Please design the plate that closes the rear end of a dust-proof linear stage; we need 60 a year. Heights are from the granite, x from the centre line.

It sits on the end face of a 560 mm wide base, which has M6 threads, 14 deep, at (0, 10), (±110, 20), (±218, 20) and (±262, 41). A cover lies on top of the plate, its upper face at 102. The cover is 505 mm wide with its edges' underside at 96; between x = ±246.3 it reaches down to 90.3. It must slide out rearwards over this plate after a lift of 1.5 mm. Its M4 screws are at x = 0 and ±215, 10 mm behind the base.

Inside, two bumper posts with M6 studs, 10 long, stand at x = ±140, height 79.5. Each can push outward with 5 kN. Sealing bands are clamped by M4 screws at x = ±224.5 and ±235.5, same height. Laser dust settles outside.

The top edge is shaped by the cover. Its seat is cut down to 90.3 over the middle 493 mm, so the deep part of the cover can slide out, and stays at 96 under the edges. There is 0.2 mm of play at each side.

The bumpers set the strength. Two 5 kN pushes at height 79.5 try to turn the plate about its lower edge with 795 N·m. Shared by height among the seven screws, the pair at 41 takes about 6.4 kN each, which a strong M6 can hold. Their heads sit in recesses 7 mm deep, so nothing stands out at the end.

A 20 mm thickness leaves 13 mm under those heads, and room for M4 threads down into the top edge and M6 threads, 12 deep, for the posts. Milling from 6061 bar suits 60 a year. The side corners are rounded to 25 mm, and the plate is anodised.

The part in OpenSCAD (millimetres):

```openscad
// Rear plate.

$fn = 96;
eps = 0.01;

// n places about zero.
function row(n, pitch) = [for (k = [0 : n - 1]) (k - (n - 1) / 2) * pitch];

PITCH = [[4, 0.7], [6, 1]];
CLEAR = 6.6;  // M6
CBORE = 11;
STUD_TAP = 12;
M4_TAP = 10;
WIDTH = 560;
EDGE = WIDTH / 2;
END_T = 20;
END_RECESS = 7;
END_KNEE = 43;
END_KNEE_R = 25;
END_TOP_X = 254.5;
END_SCREWS = concat([[0, 10]], [for (p = [[110, 20], [218, 20], [262, 41]], s = [-1, 1]) [s * p[0], p[1]]]);
LIP_X = 246.3;
DECK_Z = 34;
COVER_X = 252.5;
COVER_Z = 102;
COVER_SEAT = 96;
COVER_PLAY = 0.2;
COVER_SCREW_XS = row(3, 215);
RIB_Z = 90.3;
BLOCK_H = 36;
SADDLE_Z = DECK_Z + BLOCK_H;
SADDLE_TOP = 89;
BAND_X = 247;
BAND_T = 0.5;
BAND_Z = (SADDLE_Z + SADDLE_TOP) / 2;
CLAMP_HOLES = [11, 22];
CLAMP_X = BAND_X - BAND_T;
CLAMP_SCREWS = [for (s = [-1, 1], u = CLAMP_HOLES) [s * (CLAMP_X - u), BAND_Z]];
STOP_XS = row(2, 280);
STOP_Z = BAND_Z;

// Tap drill.
function core(m) = round((m - lookup(m, PITCH) + 0.01) * 10) / 10;

// Depth of the tap drill under a blind thread.
function drilled(m, depth) = depth + 3 * lookup(m, PITCH);

// A blind thread, down from the origin.
module tapped(m, depth) {
    translate([0, 0, -depth])
        cylinder(d = m, h = depth + eps);
    translate([0, 0, -drilled(m, depth)])
        cylinder(d = core(m), h = drilled(m, depth) + eps);
}

// An M6 cap screw's seat, down from the origin and through the plate.
module counterbored(depth) {
    translate([0, 0, -END_T - eps])
        cylinder(d = CLEAR, h = END_T + 2 * eps);
    translate([0, 0, -depth])
        cylinder(d = CBORE, h = depth + eps);
}

seat = RIB_Z;

module outline() {
    // The knee's arc is tangent to the upright edge and the sloping one.
    lean = atan((EDGE - END_TOP_X) / (COVER_Z - END_KNEE));
    knee_z = END_KNEE - END_KNEE_R * tan(lean / 2);

    difference() {
        hull() {
            polygon([[-EDGE, 0], [EDGE, 0], [END_TOP_X, COVER_Z], [-END_TOP_X, COVER_Z]]);
            for (s = [-1, 1])
                translate([s * (EDGE - END_KNEE_R), knee_z])
                    circle(r = END_KNEE_R);
        }
        translate([0, COVER_Z]) {
            square([2 * (COVER_X + COVER_PLAY), 2 * (COVER_Z - COVER_SEAT)], center = true);
            square([2 * (LIP_X + COVER_PLAY), 2 * (COVER_Z - seat)], center = true);
        }
    }
}

module plate() {
    difference() {
        rotate([90, 0, 0])
            linear_extrude(height = END_T)
                outline();

        for (p = END_SCREWS)
            translate([p[0], -END_T, p[1]])
                rotate([90, 0, 0])
                    counterbored(END_RECESS);

        for (x = COVER_SCREW_XS)
            translate([x, -END_T / 2, seat])
                tapped(4, M4_TAP);

        for (p = CLAMP_SCREWS)
            translate([p[0], 0, p[1]])
                rotate([-90, 0, 0])
                    tapped(4, M4_TAP);

        for (x = STOP_XS)
            translate([x, 0, STOP_Z])
                rotate([-90, 0, 0])
                    tapped(6, STUD_TAP);
    }
}

plate();
```
